- Carries a hairdresser's practice head and lets it turn and lean at least 15° every way, until a collar locks it.
- Datum: the centre of its 28 mm ball, heights along its axis.
- Seat below: touches the ball from 2.5 to 5.2 mm under the centre.
- Collar above: its lip bears 8.5 to 9.5 mm over the centre. Its opening, 20.6 mm at the lip and 21.4 mm at the top rim (height 11), has to pass over the fitted post.
- The collar's grips reach out to radius 38 and up to height 6.
- Head: up to 1 kg, neck 100 mm across, soft-lined hole 18 to 19.5 mm wide and 60 deep.
- Loads: 50 N pressing on; 15 N sideways at height 130; 390 N of squeeze between seat and lip, for weeks.
- Yearly need: 200,000.

The holes vary, so the post is a taper, 16.5 mm at the tip and 20 mm at its widest, which still passes the 20.6 mm opening. An 18 mm hole wedges after 22 mm, a 19.5 mm hole after 45 mm. Six flutes leave lands that bite into the liner.

The 11 mm neck sets the lean: it meets the rim at 21.5°. With the head leaning, it carries about 2,180 N mm on a 128 mm³ section, or 17 MPa. That load and the lasting squeeze call for 30% glass-filled nylon.

The ball is cut off 10 mm below its centre. At full lean that edge is 66° from the seat's axis, and the seat ends at 68°, so it stays covered.

The mould parts along the axis. Cores from both ends meet in the neck and leave no solid lump in ball or shank. The flutes run out at the tip, so their slide draws straight off. The gate sits on a flat 0.4 mm below the ball's skin.

The part in FreeCAD (millimetres):

```python
"""Post."""

import FreeCAD as App
import Part
from FreeCAD import Vector
from math import atan, degrees, radians, sqrt, tan

DRAFT, CORE_DRAFT, FACE_DRAFT = 1, 0.6, 3
BALL_D = 28
BALL_DROP = 10
NECK_D = 11
NECK_FILLET = 1
POST_D, POST_Z, TIP_D, TIP_Z, TIP_EDGE = 20, 34.5, 16.5, 86.5, 0.6  # the taper that the head sits on
FLUTES, FLUTE_R, FLUTE_DEPTH, FLUTE_Z = 6, 3.4, 1.9, 42
TIP_CORE_D, NECK_CORE_D, BALL_CORE_D = 10, 4, 17.5
TIP_CORE_Z, NECK_CORE_Z, BALL_CORE_Z = 30.5, (10, 14), 4.5
GATE_FLAT = 0.4  # keeps a gate's scar below the skin of a ball


def on_ball(diameter, known):
    """The other coordinate of a point on a ball's outline."""
    return sqrt((diameter / 2) ** 2 - known**2)


def lean(height, angle=DRAFT):
    return height * tan(radians(angle))


def arc(*points):
    return Part.Arc(*[Vector(x, 0, z) for x, z in points]).toShape()


def polyline(*points):
    return Part.makePolygon([Vector(x, 0, z) for x, z in points])


def turned(*outline):
    """A solid turned about Z from its half section."""
    return Part.Face(Part.Wire(list(outline))).revolve(Vector(0, 0, 0), Vector(0, 0, 1), 360)


def edges_at(shape, z):
    return [e for e in shape.Edges if all(abs(v.Z - z) < 1e-5 for v in e.Vertexes)]


def post_cores():
    """Half sections of the post's hollows, from under the ball and from the tip. They meet in the neck."""
    ball, neck, tip = BALL_CORE_D / 2, NECK_CORE_D / 2, TIP_CORE_D / 2
    low, high = NECK_CORE_Z
    lower = [(0, -BALL_DROP), (ball, -BALL_DROP), (ball - lean(BALL_DROP + BALL_CORE_Z, CORE_DRAFT), BALL_CORE_Z),
             (neck + lean(high - low, FACE_DRAFT), low), (neck, high), (0, high)]
    upper = [(0, high), (neck, high), (tip - lean(TIP_Z - TIP_CORE_Z, CORE_DRAFT), TIP_CORE_Z), (tip, TIP_Z), (0, TIP_Z)]
    return lower, upper


foot, neck, tip = (on_ball(BALL_D, BALL_DROP), -BALL_DROP), (NECK_D / 2, on_ball(BALL_D, NECK_D / 2)), (TIP_D / 2, TIP_Z)
taper = degrees(atan((POST_D - TIP_D) / 2 / (TIP_Z - POST_Z)))
flute_x = POST_D / 2 - lean(FLUTE_Z - POST_Z, taper) + FLUTE_R - FLUTE_DEPTH
flute = turned(
    arc((0, -FLUTE_R), (FLUTE_R * sqrt(0.5), -FLUTE_R * sqrt(0.5)), (FLUTE_R, 0)),
    polyline((FLUTE_R, 0), (FLUTE_R, TIP_Z), (0, TIP_Z), (0, -FLUTE_R)),
)
flute = flute.rotated(Vector(0, 0, 0), Vector(0, 1, 0), -taper).translated(Vector(flute_x, 0, FLUTE_Z))
post = turned(
    arc(foot, (BALL_D / 2, 0), neck),
    polyline(neck, (POST_D / 2, POST_Z), tip, (0, TIP_Z), (0, -BALL_DROP), foot),
)
post = post.makeFillet(NECK_FILLET, edges_at(post, neck[1]))
post = post.makeFillet(TIP_EDGE, edges_at(post, TIP_Z))
for core in post_cores():
    post = post.cut(turned(polyline(*core, core[0])))
for i in range(FLUTES):
    post = post.cut(flute.rotated(Vector(0, 0, 0), Vector(0, 0, 1), i * 360 / FLUTES))
post = post.cut(
    Part.makeBox(BALL_D, BALL_D, BALL_D, Vector(BALL_D / 2 - GATE_FLAT, -BALL_D / 2, -BALL_D / 2))
)

result = post.removeSplitter()
Part.show(result)
```
